Lower cover of a truck's sensor head, 150 a year, indoors, about 1.8 m above the floor.

- Datum: head's upright axis and the seam with the upper cover.
- Upper cover: round, radius 131 mm at the seam.
- Inside: four pillars hang from a plate at the seam and end 95 mm below it, threaded M5, 60 mm each side and 42 and 60 mm in front of the axis.
- Below: brackets with a camera and a spotlight, about 1.5 kg together, are held by the same four screws. Both units' leads come up behind the pillars, near the axis.
- Behind: an upright steel portal, its face 58 mm from the axis.
- In front: a signal lamp, 76 mm across, centred 9 mm above the seam, comes out through the wall.
- Covers leads only; no load but its own weight and the screws' clamping.

A round cover at this volume suits vacuum forming in ABS, from 4 mm sheet over a male tool. The sheet stretches from an opening of about 410 cm2 to a surface of 930. The floor touches the tool first and keeps about 3 mm, which leaves about 1.3 mm for the sides; they are drawn at 3 mm, but bear nothing. The wall runs from radius 131 at the seam to 97 at the floor, so it leaves the tool easily, and the floor's edge is R8.

The portal would cut into a full circle, so the back is flat, 57 mm from the axis at the seam. It leans 3° inward going down, which gives it draft and keeps at least 1 mm off the steel.

The floor's inner face lies 95 mm below the seam, on the pillars' ends. Four 7.2 mm holes let the bracket screws through, so they hold the bowl too. Plain 5.5 mm holes would put 3 mm of plastic in the clamped joint; it can creep, and the screws that carry 1.5 kg at head height would then work loose. So each hole takes a steel sleeve 7 mm outside, 5.3 mm inside and 3 mm long. The clamping runs through steel, and the bowl lies on the brackets, under the pillars' ends, which are 8 mm across flats. The screws still need modest torque, 2.5 N m: that clamps with about 2.5 kN, or 150 MPa on the sleeve's 16 mm2. Full torque for M5, about 7 kN, would put 430 MPa on it, too much for a mild steel sleeve and the brass pillars.

A 30 x 44 mm opening in the floor passes the leads. A 78 mm cut in the front rim clears the lamp by 1 mm. Openings are milled after forming.

The part in CadQuery (millimetres):

```python
"""Head bowl."""

import math
import cadquery as cq

DRAFT = 1.5  # degrees; the flat back leans by twice this, to leave the forming tool
SEAM = 0.5
HEAD_T = 3
HEAD_R = 131
BOWL_R = 97
BOWL_LOW = -98
BOWL_BACK = 57
BOWL_LEAD = (10, 30, 44)
SIGNAL_Z = 9
SIGNAL_D = 76
CRADLE_SCREWS = [(x, y) for x in (-60, 60) for y in (-60, -42)]
SLEEVE_HOLE = 7.2  # for steel sleeves 7 x 5.3 x 3, which take the screws' clamping past the plastic


def bowl_body(inset=0, more=0):
    """The solid bowl, its faces moved inward by inset and its wall carried on past the rim."""
    slope = (HEAD_R - BOWL_R) / (-SEAM - BOWL_LOW)
    low, top = BOWL_LOW + inset, -SEAM + more

    def wall(z):
        return BOWL_R + (z - BOWL_LOW) * slope - inset * math.hypot(1, slope)

    lean = math.radians(2 * DRAFT)
    back = cq.Plane(origin=(0, BOWL_BACK, 0), xDir=(1, 0, 0), normal=(0, math.cos(lean), -math.sin(lean)))
    behind = cq.Workplane(back).workplane(offset=-inset).rect(400, 400).extrude(200)
    return (
        cq.Workplane("XZ")
        .polyline([(0, low), (wall(low), low), (wall(top), top), (0, top)])
        .close()
        .revolve(360, (0, 0, 0), (0, 1, 0))
        .faces("<Z")
        .edges("%CIRCLE")
        .fillet(8 - inset)
        .cut(behind)  # clear of the portal
        .faces(">Y")
        .edges("not >Z")
        .fillet(7 - inset)
    )


def make_head_bowl():
    floor = cq.Workplane("XY", origin=(0, 0, BOWL_LOW))
    sleeves = floor.pushPoints(CRADLE_SCREWS).circle(SLEEVE_HOLE / 2).extrude(HEAD_T)
    # leads of camera and spotlight
    leads = floor.center(0, BOWL_LEAD[0]).rect(*BOWL_LEAD[1:]).extrude(HEAD_T).edges("|Z").fillet(10)
    signal = (
        cq.Workplane("XZ")
        .workplane(offset=100)
        .center(0, SIGNAL_Z)
        .circle((SIGNAL_D + 2) / 2)
        .extrude(40)
    )
    return bowl_body().cut(bowl_body(HEAD_T, 5)).cut(sleeves).cut(leads).cut(signal)


result = make_head_bowl()
```
